Four wheels carry a switchgear truck of up to 150 kg, and each needs a stub axle on the outside of a 3.04 mm chassis wall that has a 16.2 mm hole. The wheel has a 16 mm plain bush, is 16 mm wide, and must run with its inner end 4.1 mm and the middle of its tread 14.1 mm from the wall, with about 0.2 mm of end play; as the truck is pushed into its contacts, the front two carry all its weight and 1.1 kN of hold-down force besides, 1,300 N each. Nothing may stand more than 32 mm out from the wall, the inside of the wall can be reached with a spanner, use is indoors and slow, and 6,000 axles are needed a year.

A thin wall can't hold a stub by its hole alone, so the axle needs a broad shoulder and a clamp. I turn it from 25.4 mm hexagon bar in C45. The hexagon stays as a 4 mm collar, which sets the wheel's distance from the wall and takes a spanner. An M10 screw from inside pulls the collar against the wall. Its head, 16 mm across flats, finds next to no seat round the 16.2 mm hole, so it needs a conical washer under it, 24 mm wide and 2 mm thick.

The load acts 14.1 mm out: 1,300 N x 14.1 mm is 18.3 N m, or about 1.4 kN at the collar's edge, which the screw's preload must exceed. A 2.5 mm spigot centres the axle and ends short of the wall's inner face, so that the screw clamps the wall.

The journal is 15.95 mm. At the collar it is hollow for the thread, and 1,300 N x 10 mm gives only about 39 MPa. A groove 20.2 mm from the wall takes a clip outside the wheel, where no bending reaches.

The part in FreeCAD (millimetres):

```python
"""Wheel axle."""

from math import cos, radians, sin

import FreeCAD as App
import Part
from FreeCAD import Vector

T_CASE = 3.04
RUN = 0.05
END_PLAY = 0.1
CLIP = {3.2: (7, 0.6), 4: (9, 0.7), 6: (12, 0.7), 8: (16, 1), 9: (18.5, 1.1), 12: (23, 1.3)}  # DIN 6799 by groove: outside, thickness
WHEEL_W = 16
AXLE_D = 16
AXLE_COLLAR = 4


def hexagon(flats):
    radius = flats / 2 / cos(radians(30))
    corners = [Vector(radius * cos(radians(60 * k)), radius * sin(radians(60 * k)), 0) for k in range(6)]
    return Part.Face(Part.makePolygon(corners + corners[:1]))


def clip_groove(size, start):
    """The groove for a DIN 6799 clip that lies from start upward."""
    width = CLIP[size][1] + 0.05
    base = Vector(0, 0, start)
    return Part.makeCylinder(size, width, base).cut(Part.makeCylinder(size / 2, width, base))


def make_wheel_axle():
    groove = AXLE_COLLAR + WHEEL_W + 2 * END_PLAY
    start = 0.5 - T_CASE

    # Both ends are chamfered
    axle = Part.makeCylinder((AXLE_D - RUN) / 2, groove + 4 - start, Vector(0, 0, start))
    axle = axle.makeChamfer(0.5, [e for e in axle.Edges if isinstance(e.Curve, Part.Circle)])

    collar = hexagon(25.4).extrude(Vector(0, 0, AXLE_COLLAR))
    axle = axle.fuse(collar).removeSplitter()

    bore = Part.makeCylinder(10 / 2, 14 + T_CASE, Vector(0, 0, -T_CASE))
    return axle.cut(bore).cut(clip_groove(12, groove))


result = make_wheel_axle()
Part.show(result)
```
